This part joins the upper arm tube of a 10 kg robot to its shoulder casting. The casting's end face is the datum.

- The face has a 108 mm pilot bore, at least 3 mm deep, and twelve M5 threads on a 125 mm circle. The screws are class 12.9, tightened to 10 kN. A 5 mm dowel stands on the same circle, midway between two threads.
- The aluminium tube is 110 mm outside and 100 mm inside, and starts within 10 mm of the face. Eight radial M5 screws pass through it 11 mm from its end. One of them lies 22.2° round from the dowel, anticlockwise as seen from the tube.
- A cover with a 136.4 mm bore slides over the joint.
- Cables need a 60 mm passage.
- Worst bending moment: 433 N m, at the drive's peak.
- 100 a year.

Screw pressure picks the material. An M5 head over a 5.5 mm hole bears on 33 mm², so 10 kN presses with 300 N/mm². That would dent 6061, which yields near 276. C45 takes it.

The part is turned in one piece: a 107.9 mm pilot, a flange 136 mm across and 8 mm thick, and a 99.8 mm spigot for the tube. The flange just clears the cover.

Under 433 N m the most loaded screw feels 4 × 433 / (12 × 0.125) = 1,155 N, well under its preload.

The spigot is 22 mm long and bonded into the tube. Bending shears the bond with 433,000 / (π × 49.9² × 22) = 2.5 N/mm², which is modest for an epoxy, and the eight radial screws back it up. An 86 mm bore leaves a 6.9 mm wall for their threads and ample room for cables. One of those holes lies 22.2° round from the dowel's hole, as the tube asks.

CAD program (build123d, mm):

```python
"""Tube foot. Flange between the shoulder's branch and the upper arm tube"""

import math
from types import SimpleNamespace
from build123d import *

LEAN = 14.7
UPPER_D = 110
UPPER_WALL = 5
UPPER_SPIGOT = 22
TUBE_SCREWS = 8
FOOT_T = 8
LID_T = 1.5
LID_CROWN = 2
RING_T = 3.5
FOAM_SEAT = 0.7
PILOT_L = 3
EDGE = 0.4
PILOT_PLAY = 0.1
SEAL_W = 4
RUN_GAP = 0.5
RING_LIP = 0.7
CUP_RELIEF_W = 8
SEAM_SEAL_H = 2
STANDOFF = 20
BOARD_T = 1.6
CODE_RING_T = 4
OUTPUT_RING_T = 3
READER_GAP = 3
STAR_T = 2
SPACER_T = 1.5
DISC_T = 1.5
LINING_T = 0.5
SHIM_T = 0.5
CLIP_T = 1.2
SPRING_L = 2.5
LINK_PLUG = (8, 4.4)
FET = (6, 5, 1)
GAP_PAD_SEAT = 1.6


def joint_sizes(**given):
    """One size of joint. Heights are from the seam at its output, toward its lid."""
    s = SimpleNamespace(**given)
    s.end = s.length - RING_T - LID_T - FOAM_SEAT
    s.room, s.lid_pcd, s.ring_id = s.od - 2 * s.wall, s.od - s.ring_w, s.od - 2 * s.ring_w
    s.rim, s.ledge_z = s.ring_id + 1, s.bearing_top + 2 * s.m
    s.ledge_top = s.ledge_z + s.ledge
    s.hub_z, s.over_heads = s.flange - 1.5, s.flange + s.m + RUN_GAP
    s.track, s.seal_seat = s.bore - SEAM_SEAL_H, s.bore + SEAM_SEAL_H
    s.gear_top = s.bearing_top + s.cup
    s.spline_z, s.cup_relief = s.gear_top - s.spline_w, (s.cup_room, s.cup_room - 2 * CUP_RELIEF_W)
    s.cam_z = min(s.spline_z, s.gear_top - s.key_l - 2)
    s.key_r, s.key_z = (s.shaft - 1) / 2 - s.key_deep, (s.cam_z + s.gear_top - 0.5) / 2
    s.floor, s.head_z = s.gear_top + s.front, s.gear_top + SEAL_W + 1
    s.stack_z, s.trench = s.floor + 1 + s.coil, (s.stator - 2.4, s.ball_od + 8)
    s.shield_z = s.stack_z + s.stack + s.coil + 1
    s.deck = s.shield_z + s.shield_t
    s.tail_z, s.flat_z, s.star_z = s.deck - DISC_T - SPACER_T - s.ball_w, s.deck - DISC_T - 0.3, s.deck + LINING_T
    s.spring_z = s.star_z + STAR_T + LINING_T + DISC_T
    s.clip_z = s.spring_z + SPRING_L + SHIM_T
    s.shaft_end, s.board_z = s.clip_z + CLIP_T + CODE_RING_T, s.deck + STANDOFF
    s.tube_end = s.shaft_end + READER_GAP + OUTPUT_RING_T - RING_LIP
    s.link_r, s.disc_d, s.code_d = s.deck_r - LINK_PLUG[0] / 2, 2 * s.deck_r - 20, 2 * s.deck_r - 24
    s.sink_z = s.board_z + BOARD_T + FET[2] + GAP_PAD_SEAT
    s.sink_h = s.length - LID_CROWN - GAP_PAD_SEAT - s.sink_z
    return s


LARGE_REAR = dict(rear="Large", shaft=25, shaft_bore=17, ball="6805", ball_od=37, ball_w=7, ball_in=28.8, seal_od=32, clip_d=23.9, nose_clip_d=22.9, shim_od=35,
                  key="Large parallel key", key_w=4, key_l=12, key_deep=2.5, tube=15, tube_bore=13, tube_ball="6702", tube_ball_od=21, tube_seal_od=21,
                  shield_t=8, lining_w=6, spring_od=35, deck_r=37, board_d=88, board_hole=18, lay=3.6, bush=9, cans=(16, 78, 97, 141, 335))
SHOULDER = joint_sizes(name="Shoulder", od=145, length=176, centre=90, reach=90, branch=143, blend=8, ring_w=11, lid_n=6,
                       wall=4.5, bore=139, ledge=13, pcd=125, m=5, n=12, notch=10.8, pilot=108, flange=8, coupling_l=16, mount_l=35,
                       race=100, bearing_od=112, bearing_flange=138, bearing_top=28, hub_pcd=80, hub_m=10, hub_l=20, cup_room=86,
                       gear=32, spline_od=110, spline_w=14, gear_pcd=100, gear_l=40, gear_seat=35, teeth_d=81.3, cup=38, boss=52, boss_t=7, cup_bore=26, cup_pcd=40, cup_n=8, cup_m=8, cup_l=16,
                       case=114, front=12, case_l=12, stator=100, stack=30, coil=6, gap_d=75, rotor_bore=62, slots=24, poles=28, lead_r=41, spring_t=0.8, spring_free=4.4, **LARGE_REAR)
UPPER_BORE = UPPER_D - 2 * UPPER_WALL
SPIGOT_PLAY = 0.2
SPIGOT_WALL = 7
PASS = {2: 2.4, 2.5: 2.9, 3: 3.4, 4: 4.5, 5: 5.5, 6: 6.6, 8: 9, 10: 11}  # clearance holes
X = Vector(1, 0, 0)
Z = Vector(0, 0, 1)
DOWN = (Align.CENTER, Align.CENTER, Align.MAX)
FLIP = Rot(180, 0, 0)


def polar(r, angle, z=0.0):
    return Vector(r * math.cos(math.radians(angle)), r * math.sin(math.radians(angle)), z)


def frame(origin, x, z):
    return Plane(origin, x, z).location


def spots(points, z=0.0, below=False):
    """Places on a level face; their z looks out of it."""
    return [Pos(x, y, z) * FLIP if below else Pos(x, y, z) for x, y in points]


def ring(pcd, count, z=0.0, start=0.0, below=False):
    return spots([tuple(polar(pcd / 2, start + 360 * k / count))[:2] for k in range(count)], z, below)


def around(d, count, z, start=0.0):
    """Places on a round face, looking outward."""
    return [Rot(0, 0, start + 360 * k / count) * frame((d / 2, 0, z), Z, X) for k in range(count)]


def within(at, places):
    return [at * p for p in places]


def holes(places, d, depth):
    with Locations(*places):
        Cylinder(d / 2, depth, align=DOWN, mode=Mode.SUBTRACT)


def outline(points, plane=Plane.XY):
    with BuildSketch(plane) as sketch:
        area = sum(a[0] * b[1] - a[1] * b[0] for a, b in zip(points, points[1:] + points[:1]))
        Polygon(*(points if area > 0 else points[::-1]), align=None)
    return sketch.sketch


def section(points, edge=EDGE):
    """Half section of a round piece from (diameter, z) corners; each outside square corner gets a lead-in."""
    corners, broken = [Vector(d / 2, z) for d, z in points], []
    sense = sum(a.cross(b).Z for a, b in zip(corners, corners[1:] + corners[:1]))
    for a, b, c in zip(corners[-1:] + corners, corners, corners[1:] + corners[:1]):
        u, v = (b - a).normalized(), (c - b).normalized()
        size = min(edge, 0.3 * (b - a).length, 0.3 * (c - b).length)
        broken += [b - u * size, b + v * size] if size > 0.19 and b.X > 0 and u.cross(v).Z * math.copysign(1, sense) > 0.99 else [b]
    return outline([(p.X, p.Y) for p in broken], Plane.XZ)


def tube_screws(d, z):
    return around(d, TUBE_SCREWS, z, 180 / TUBE_SCREWS)


s, bore, seat = SHOULDER, UPPER_BORE - 2 * SPIGOT_WALL, UPPER_BORE - SPIGOT_PLAY
with BuildPart() as foot:
    revolve(section([(bore, -PILOT_L), (s.pilot - PILOT_PLAY, -PILOT_L), (s.pilot - PILOT_PLAY, 0), (s.room, 0), (s.room, FOOT_T), (seat, FOOT_T),
                     (seat, FOOT_T + UPPER_SPIGOT), (bore, FOOT_T + UPPER_SPIGOT)]), Axis.Z)
    holes(ring(s.pcd, s.n, FOOT_T), PASS[s.m], FOOT_T)
    holes(ring(s.pcd, 1, FOOT_T, 180 / s.n), s.m + 0.1, FOOT_T)
    holes(within(Rot(0, 0, LEAN), tube_screws(UPPER_BORE, FOOT_T + UPPER_SPIGOT / 2)), 5, SPIGOT_WALL + 1)

result = foot.part
```
